Between a robot's chest and its turning neck there is a wide opening, which this part covers against dust, splashes and curious fingers. Heights are from the floor, other sizes from the neck's axis. The neck is a cylinder of 96 mm that turns 45 degrees each way and starts at 1,190 mm. The chest and back shells, 3 mm thick, leave an opening between straight edges 108 mm to each side; at front and back it slopes down to 1,154 mm. Two posts stand on a deck at 1,141 mm, 90 mm to each side, and their upper ends can be shaped to carry the part. It must slip under the shells' edges. 100 a year.

The collar has to look like part of the torso yet lie beneath its skins, so its front and back follow the shells' inside with 0.3 mm to spare. It reaches 116 mm to each side and down to 1,146 mm, which hides its own edge 8 mm behind the opening's.

On top, a trough of 170 mm radius dips to 1,200 mm in the middle and rises to the shells at both sides. A short cone climbs out of it to 1,228 mm round the neck. As the neck starts at 1,190, the two overlap by 38 mm, but the gap between them is narrow only at the cone's rim: 1 mm wide and 2.5 mm deep, below which the cone's inside widens. That stops fingers and most dust, but not water that runs down the neck. So before the robot is built, the neck must get a rubber ring, 110 mm across and glued on 2 mm above the 104 mm rim, to shed the water onto the cone. From there it runs along the trough to the front and back, where the collar lies under the shells and the 0.3 mm gap would let it into the torso. So once the shells are on, a bead of neutral-cure silicone must fill that joint up to their outer edges, and the water runs off over chest and back. The bead is cut when a shell comes off, and renewed afterwards.

The neck's hole is 98 mm: 1 mm of air all round, so nothing rubs. It leaves a narrow flat rim on the cone. All faces open downward, so the piece can be formed from one ABS sheet, with a 2.5 mm wall, and the hole routed afterwards.

The model, in build123d:

```python
"""Collar."""

import functools
import math
from bisect import bisect
from itertools import accumulate
from build123d import *

LOW = (Align.CENTER, Align.CENTER, Align.MIN)
CUT, KEEP = Mode.SUBTRACT, Mode.INTERSECT
TORSO_ROWS = ((410, 170, 104, 8, 2.7, 0), (440, 180, 112, 8, 2.7, 0), (480, 187, 118, 8, 2.8, 0), (560, 187, 123, 8, 2.8, 0), (650, 185, 128, 8, 2.8, 0), (800, 183, 138, 8, 3, 0),
              (925, 183, 153, 8, 3.3, 0), (1040, 183, 170, 8, 3.3, 0), (1110, 182, 173, 8, 3.3, 0), (1154, 177, 167, 8, 3.3, 0), (1197, 162, 144, 8, 3.3, -0.02),
              (1226, 147, 108, 8, 3.2, -0.04), (1241, 136, 66, 8, 3, -0.05), (1245, 116, 26, 8, 2.8, -0.05))  # the front half; the back is the same
TORSO_DRAFT = 3
SHELL_WALL = 3
SHELL_GAP = 0.3
BELLY_INSET = SHELL_WALL + SHELL_GAP
SADDLE_Z = 1200
SADDLE_R = 170
COLLAR_HALF = 116
COLLAR_LOW = 1146
COLLAR_CONE = (52, 1228)
NECK_D = 96
COLLAR_WALL = 2.5


def evened(rows, step):
    """Rows at even steps, on curves that pass through the given ones and never overshoot them."""
    steps = [math.hypot(b[0] - a[0], max(abs(b[1] - a[1]), abs(b[2] - a[2]))) for a, b in zip(rows, rows[1:])]
    rates = [[(v - u) / h for u, v in zip(a, b)] for a, b, h in zip(rows, rows[1:], steps)]
    slopes = [rates[0], *([2 * p * q / (p + q) if p * q > 0 else 0 for p, q in zip(a, b)] for a, b in zip(rates, rates[1:])), rates[-1]]
    out, count = [], round(sum(steps) / step)
    for i in range(count + 1):
        s, k = i * sum(steps) / count, 0
        while k < len(steps) - 1 and s > steps[k]:
            s, k = s - steps[k], k + 1
        t, h = s / steps[k], steps[k]
        out.append([(1 + 2 * t) * (1 - t) ** 2 * a + t * (1 - t) ** 2 * h * p + t * t * (3 - 2 * t) * b + t * t * (t - 1) * h * q for a, b, p, q in zip(rows[k], rows[k + 1], slopes[k], slopes[k + 1])])
    return out


def front_line(row, draft=0, count=20):
    """Points along the front half of a row's outline, from +x to -x; its sides lean in by the draft."""
    z, a, b, y, n, rise = row
    lean = math.tan(math.radians(draft)) * b
    turns = [k * math.pi / 400 for k in range(401)]
    depths = [math.sin(t) ** (2 / n) if 0 < k < 400 else 0 for k, t in enumerate(turns)]
    fine = [((a - lean * d) * math.copysign(abs(math.cos(t)) ** (2 / n), math.cos(t)), d) for t, d in zip(turns, depths)]
    run = [0, *accumulate(math.hypot((q[0] - p[0]) / a, q[1] - p[1]) for p, q in zip(fine, fine[1:]))]
    spots = [(bisect(run, s := run[-1] * k / count) - 1, s) for k in range(1, count)]
    between = [[u + (v - u) * (s - run[i]) / (run[i + 1] - run[i]) for u, v in zip(fine[i], fine[i + 1])] for i, s in spots]
    return [Vector(x, y - b * d, z + rise * b * d) for x, d in (fine[0], *between, fine[-1])]


@functools.cache
def skin(rows, inset=0, half=False, draft=0):
    """The smooth solid through the rows, or the one that lies inset inside it. A half is the front alone, closed at its top."""
    rows = evened(rows, 18)
    fronts = [front_line(row, draft) for row in rows]
    backs = [[Vector(-p.X, 2 * row[3] - p.Y, 2 * row[0] - p.Z) for p in line] for row, line in zip(rows, fronts)]
    lean, last, wires = math.tan(math.radians(draft)), len(rows) - 1, []
    for k, row in enumerate(rows):
        edges = []
        for turn, lines in ((1, fronts),) if half else ((1, fronts), (-1, backs)):
            line, points = lines[k], []
            ends = [Vector(-lean, -1, row[5]).normalized() * turn, Vector(-lean, 1, -row[5]).normalized() * turn]
            for i, along in enumerate([ends[0], *(q - p for p, q in zip(line, line[2:])), ends[1]]):
                along = Vector(0, along.Y, along.Z) if i in (0, len(line) - 1) else along
                inward = along.cross(lines[min(k + 1, last)][i] - lines[max(k - 1, 0)][i]).normalized()
                if half and k == last:
                    inward = Vector(0, -row[5], -1).normalized()
                elif k in (0, last):
                    inward = Vector(inward.X, inward.Y, 0) / (1 - inward.Z**2)
                points.append(line[i] + inward * inset)
            edges.append(Edge.make_spline(points, [way * (points[1] - points[0]).length for way in ends], parameters=list(range(len(points))), scale=False))
        wires.append(Wire([*edges, Edge.make_line(points[-1], points[0])] if half else edges))
    return Solid.make_loft(wires)


def torso_skin(inset=0):
    return skin(TORSO_ROWS, inset, True, TORSO_DRAFT)


def block(x, y, z):
    """The box between three pairs of limits."""
    return Solid.make_box(x[1] - x[0], y[1] - y[0], z[1] - z[0], Plane((x[0], y[0], z[0])))


def saddle(grow=0):
    return Solid.make_cylinder(SADDLE_R + grow, 500, Plane((0, -250, SADDLE_Z + SADDLE_R), z_dir=(0, 1, 0)))


def collar_body(inset=0):
    """The collar's outside, or what lies inset inside it, before it is trimmed."""
    radius, top = COLLAR_CONE
    with BuildPart() as body:
        add(torso_skin(BELLY_INSET + inset))
        add(block((-300, 300), (-300, 0), (COLLAR_LOW - 10 - inset, 1300)), mode=KEEP)
        mirror(about=Plane.XZ)
        add(saddle(inset), mode=CUT)
        with Locations((0, 0, top - 40 - inset)):
            Cone(radius + 46 - 0.4 * inset, radius - 0.4 * inset, 40, align=LOW)
    return body.part


with BuildPart() as collar:
    add(collar_body())
    add(block((-COLLAR_HALF, COLLAR_HALF), (-300, 300), (COLLAR_LOW, 1300)), mode=KEEP)
    add(collar_body(COLLAR_WALL), mode=CUT)
    with Locations((0, 0, SADDLE_Z)):
        Cylinder(NECK_D / 2 + 1, 100, mode=CUT)

result = collar.part
```
